Datum: the end of a handle leg, z up the leg, y to the rear. Your part closes this end, guides it in its tube and holds it at both ends of 229 mm of travel.

The leg is 8 mm in diameter, with a 3 mm cross hole along x at z = 10 for a spring pin 14 mm long. The tube's bore is 15 (x) by 9 mm, its wall 1 mm. In both end positions a 6.5 mm hole lies in its rear wall at z = -22; nothing may stand more than 1.3 mm out from the bore's face.

Going up, the leg is stopped at z = 29 by two tips near x = ±6.5. Going down, it is stopped at z = -28 by posts from x = 4.2 to 7.3 on each side; keep off the snaps between them. Lifting puts 84 N on the upper stop, towing 110 N sideways on the plug. Release should take about 5 N upward and 12 N downward. Make 300,000 a year.

I mould it in acetal, since one piece has to slide, bear and spring. A closed socket round an 8 mm leg would have walls of only 0.25 mm at front and rear, so the leg sits between two jaws, open both ways. They reach up to z = 29, the upper stop. The pin lies in 3.2 mm seats and can't work out, because the tube shuts it in.

Below the leg a post, 2.5 mm thick, runs down the front side to z = -28 and lands on the two posts there. The rear side is left for the detent: an arm 10 wide, 2.1 thick and 20 long to its wedge. The wedge enters 1.2 mm, so the arm's strain is 1.5 × 2.1 × 1.2 / 20² = 0.95%, which acetal bears for many cycles. Its upper side starts at 35 degrees and goes on at 18, for an easy pull; the lower is 50 degrees, to hold the handle up. The forces are to be tested.

The model, in CadQuery:

```python
"""End plug. Two jaws for the leg's end, with a stop post and a detent arm below them."""

from math import radians, tan
import cadquery as cq

WALL = 2.5
FINE_DRAFT = 0.6
BOW_D = 8
TUBE_W = 17
TUBE_D = 11
TUBE_WALL = 1
SLIDING = 0.2
LEAD_IN = 0.5
ARM_W = 10
ARM_L = 20
ARM_T = 2.1
PLUG_TIP = 4.5
PIP_W, PIP_CREST, PIP_RAMP, PIP_CATCH = 3, 1.8, 18, 50  # the wedge; the handle's two legs, with a plug each, together take about 9 N to draw out and 25 N to push back
PIP_KNEE, PIP_SEAT = 0.8, 35  # the ramp starts steeper, where the arm is still little bent
PLUG_BITE = 1.2
JAW_GAP = 5
SOCKET_L, SOCKET_FLOOR, PLUG_POST = 29, 2, 28
PIN_Z = 10
PIN_SEAT = 3.2
BORE_W, BORE_D = TUBE_W - 2 * TUBE_WALL, TUBE_D - 2 * TUBE_WALL
PLUG_PIP = -SOCKET_FLOOR - ARM_L


def slope(angle):
    return tan(radians(angle))


def pip(bite):
    """A detent's wedge: a seat and a shallow ramp above, steep below. The rim of its hole lies at y = 0."""
    seat, up, down, root = 1 / slope(PIP_SEAT), 1 / slope(PIP_RAMP), 1 / slope(PIP_CATCH), 0.7
    half = (PIP_KNEE * seat + (bite - PIP_KNEE) * up + PIP_CREST + bite * down) / 2
    return (
        cq.Workplane("YZ")
        .polyline([
            (-root, -half - root * down),
            (bite, bite * down - half),
            (bite, bite * down - half + PIP_CREST),
            (PIP_KNEE, half - PIP_KNEE * seat),
            (-root, half + root * seat),
        ])
        .close()
        .extrude(PIP_W / 2, both=True)
    )


def socket():
    """The room between an end plug's jaws."""
    bow = cq.Workplane("XY").circle(BOW_D / 2 + 0.05).extrude(2 * SOCKET_L, taper=-FINE_DRAFT)
    gap = cq.Workplane("XY").rect(JAW_GAP, TUBE_D).extrude(2 * SOCKET_L, taper=-FINE_DRAFT)
    return bow.union(gap)


def drafted(y0, y1, z0, z1, width):
    """A block from the middle plane out to x = width, narrowing on the way."""
    return (
        cq.Workplane("YZ")
        .center((y0 + y1) / 2, (z0 + z1) / 2)
        .rect(y1 - y0, z1 - z0)
        .extrude(width, taper=FINE_DRAFT)
    )


w, d = BORE_W / 2 - SLIDING, BORE_D / 2 - SLIDING

# one half of the plug: the post with its lead-in, the jaws' block and the arm
post = drafted(-d, WALL - d, -PLUG_POST, SOCKET_L, w).faces("<Z").edges("not <X").chamfer(LEAD_IN)
block = drafted(-d, d, -SOCKET_FLOOR, SOCKET_L, w)
arm = drafted(d - ARM_T, d, PLUG_PIP - PLUG_TIP, 0, ARM_W / 2)

result = (
    post.union(block)
    .union(arm)
    .mirror("YZ", union=True)
    .union(pip(PLUG_BITE).translate((0, BORE_D / 2, PLUG_PIP)))
    .cut(socket())
    .cut(cq.Workplane("YZ").center(0, PIN_Z).circle(PIN_SEAT / 2).extrude(TUBE_W / 2, both=True))
)
```
